This part holds the lifting mechanism of a laboratory balance's 100 g calibration ring. Datum is the top of its three M3 spacers and the ring's axis: the spacers stand 59 mm in front at x = ±28.5 mm, and 35 mm at x = -28.5 mm. It carries a 3 mm pivot pin 58 mm in front at height 23.5 mm, for an arm 35.2 mm wide; a gear motor on the right, shaft 39 mm in front at height 10 mm, with a 4 mm collar and M1.6 screws 4.5 mm to either side, driven from within; a leaf spring at height 38 mm, with M2.5 screws at x = ±7 mm, 55 mm in front; and an optical sensor under the spring, 37 mm in front. The cam presses down with 10 N, the shell is at height 42 mm, and we build 2,500 a year.

Pivot, motor and spring must keep their places relative to each other, so one piece carries all three. A sheet folded into a hat does it: two walls hold the pin at both ends, the top takes spring and sensor, and the feet stand on the spacers. Laser cutting and bending need no tool of their own at 2,500 a year. Stainless 304, 1.52 mm thick, needs no coating.

The walls are 36 mm apart inside, which leaves the arm 0.4 mm a side. The pivot holes are 2.98 mm, so the 3 mm pin presses in. A laser doesn't hold that fit: it cuts them undersize, and they are reamed through both walls after bending.

The motor's screws go in from inside the right wall. A 15 x 5 mm slot in the left wall lets the screwdriver reach them. A fourth screw in the feet would lie under the motor.

For the spring's screws the sheet alone would give little more than three turns of M2.5 thread. The top therefore has 4.2 mm holes for clinch nuts, of the hardened kind, as ordinary ones don't hold in stainless sheet.

The model, in CadQuery:

```python
"""Bracket. The front is toward -y; the brief's datum lies at y = -7, z = 50."""

import cadquery as cq

SIDES = (-1, 1)
WEIGHT_H = 8.5
WEIGHT_Z = 77.5
RETAINER_SCREWS = [(s * 7, -62) for s in SIDES]
CLINCH_D = 4.2
BRACKET_T, BRACKET_HALF, BRACKET_FOOT, BRACKET_Y, BRACKET_Z = 1.52, 18, 34, (-72, -36), 50
BRACKET_TOP = WEIGHT_Z + WEIGHT_H + 2
BRACKET_SCREWS = [(-28.5, -66), (-28.5, -42), (28.5, -66)]
CAM_Y = -46
CAM_Z = 60
MOTOR_SCREWS = (-4.5, 4.5)
ARM_PIVOT = (-65, 73.5)
HOME_SENSOR_AT = (0, -44)


def both_sides(half):
    """The corners of an outline that is symmetric about x = 0, from its right half."""
    return [*half, *[(-x, z) for x, z in reversed(half)]]


def hat(half, foot, low, high, t):
    """Corners of a U with two feet; half and high are inside."""
    outside = both_sides([(foot, low + t), (half + t, low + t), (half + t, high + t)])
    inside = both_sides([(foot, low), (half, low), (half, high)])
    return outside + inside[::-1]


MOTOR_HOLES = [(CAM_Y, 4.3), *[(CAM_Y + y, 1.8) for y in MOTOR_SCREWS]]
DRIVER_SLOT = (15, 5)

outer = BRACKET_HALF + BRACKET_T

# The bent sheet: inside radius t, outside radius 2 * t
bracket = (
    cq.Workplane("XZ", origin=(0, BRACKET_Y[1], 0))
    .polyline(hat(BRACKET_HALF, BRACKET_FOOT, BRACKET_Z, BRACKET_TOP - BRACKET_T, BRACKET_T))
    .close()
    .extrude(BRACKET_Y[1] - BRACKET_Y[0])
)
bracket = (
    bracket.edges("|Y")
    .filter(
        lambda e: abs(e.Center().x) < BRACKET_FOOT - 1
        and BRACKET_Z + 1 < e.Center().z < BRACKET_TOP - 1
    )
    .fillet(BRACKET_T)
)
bracket = (
    bracket.edges("|Y and (<Z or >Z)")
    .filter(lambda e: abs(e.Center().x) < BRACKET_FOOT - 1)
    .fillet(2 * BRACKET_T)
)

# Holes in the feet and the top
for points, d in (
    (BRACKET_SCREWS, 3.4),
    (RETAINER_SCREWS, CLINCH_D),
    ([HOME_SENSOR_AT], 2.9),
):
    bracket = bracket.cut(
        cq.Workplane("XY").pushPoints(points).circle(d / 2).extrude(BRACKET_TOP)
    )

# Motor holes in the right wall, driver slot in the left wall
for y, d in MOTOR_HOLES:
    bracket = bracket.cut(cq.Workplane("YZ").center(y, CAM_Z).circle(d / 2).extrude(outer))
bracket = bracket.cut(
    cq.Workplane("YZ").center(CAM_Y, CAM_Z).slot2D(*DRIVER_SLOT).extrude(-outer)
)

# Arm pivot through both walls
bracket = bracket.cut(
    cq.Workplane("YZ").center(*ARM_PIVOT).circle(2.98 / 2).extrude(outer + 1, both=True)
)

result = bracket
```
